- Gives a small robot's printed wheel its grip on classroom tables, in quick starts and reversals.
- Rolling diameter: 67.5 mm, which the speed reckoning relies on.
- Wheel rim: 20 mm wide, 65.7 mm across at its edges. The plastic ring is 4.1 mm thick and may be recessed by up to 1 mm between the edges to suit the tyre.
- Load: 6.4 N of weight, up to 27 N of drive at the tread, and sideways scrubbing when pupils push the robot round.
- Nothing may stick out past the rim's sides.
- Number: 400 a year; money for one small tool at most.

Between the rim's edges and the rolling diameter there is only 0.9 mm of rubber. That is enough for grip but gives a plain band nothing to hold it sideways. So the tyre has a rib inside, 0.75 mm deep and 16 mm wide at its root, which lies in a matching recess in the rim. Scrubbing pushes against the rib's 45° flanks as well as the glue. The drive's 27 N, spread over the whole band, hardly loads the glue at all.

Natural rubber grips well and stretches easily. The rib's 64.2 mm has to pass the rim's 65.7 mm edges, a stretch of just over 2 %, and the same lets it come off the mould's core.

It is pressed in a simple two-part mould that parts round the middle of the tread. 400 pieces a year justify that one tool. The tread is plain and the full 20 mm wide, flush with the rim's sides.

The part in FreeCAD (millimetres):

```python
"""Tyre."""

import FreeCAD as App
import Part
from FreeCAD import Vector

WHEEL_D, WHEEL_W = 67.5, 20
TREAD_T = 0.9  # the rubber tyre at its edges
CHANNEL_W, CHANNEL_DEPTH = 16, 0.75  # keeps the tyre on the rim


def rim_line():
    """Radius and z of the rim's face, on which the tyre lies."""
    lip, edge = WHEEL_D / 2 - TREAD_T, (WHEEL_W - CHANNEL_W) / 2
    half = [(lip, 0), (lip, edge), (lip - CHANNEL_DEPTH, edge + CHANNEL_DEPTH)]
    return half + [(r, WHEEL_W - z) for r, z in reversed(half)]


profile = [(WHEEL_D / 2, 0), (WHEEL_D / 2, WHEEL_W), *reversed(rim_line())]
points = [Vector(r, 0, z) for r, z in profile]
face = Part.Face(Part.makePolygon(points + points[:1]))
tyre = face.revolve(Vector(0, 0, 0), Vector(0, 0, 1), 360)

result = tyre
Part.show(result)
```
